Two plates of a carton gripper's frame stand 374 mm apart, and this part ties them together along each side, with its centre 45 mm above the plates' lower edge in a band 100 mm high. From its underside hang two rubber-tipped pads, 150 mm either side of its middle, which bear on the pack with about 350 N each; each pad's M8 stud is 12 mm long and screws up through a hexagon weld nut DIN 929, 6.5 mm high, whose 10.5 mm centring collar sits in the tube's wall. The gripper works in clay dust, and with two in each machine the need is 400 a year.

The part is a spacer that must also resist twisting when the two plates are loaded unequally. A closed section does that far better than an angle or channel of the same weight, so it is a standard rectangular tube, 50 x 70 x 4 mm, in weldable S235.

Standing on edge, its 70 mm height leaves 20 mm of plate above it and 10 mm below for a weld all round. The pads' 350 N act only 37 mm from the ends and hardly load it.

It is sawn square to 374 mm, which sets the distance between the plates. The studs reach 5.5 mm beyond their nuts, more than the 4 mm wall. Two holes in the underside therefore let them pass into the tube, and no thread has to be cut in a thin wall. The holes are 10.5 mm, to take the nuts' collars: the usual 9 mm clearance hole for M8 would be 1.5 mm too small for these, and would hold the nuts off the wall.

CAD program (CadQuery, mm):

```python
"""Side tube."""

import cadquery as cq

FRAME_X = 187
TUBE_W = 50
TUBE_H = 70
TUBE_T = 4
TUBE_R = 8
PRESS_PAD_X = 150
NUT_COLLAR_D = 10.5  # centring collar of a weld nut DIN 929 M8, which sits in the wall

w = TUBE_W
h = TUBE_H
wall = TUBE_T
r = TUBE_R
length = 2 * FRAME_X

bore = cq.Workplane("XY").box(length, w - 2 * wall, h - 2 * wall).edges("|X").fillet(r - wall)
holes = (
    cq.Workplane("XY", origin=(0, 0, -h / 2))
    .pushPoints([(PRESS_PAD_X, 0), (-PRESS_PAD_X, 0)])
    .circle(NUT_COLLAR_D / 2)
    .extrude(wall)
)

tube = cq.Workplane("XY").box(length, w, h).edges("|X").fillet(r).cut(bore).cut(holes)

result = tube
```
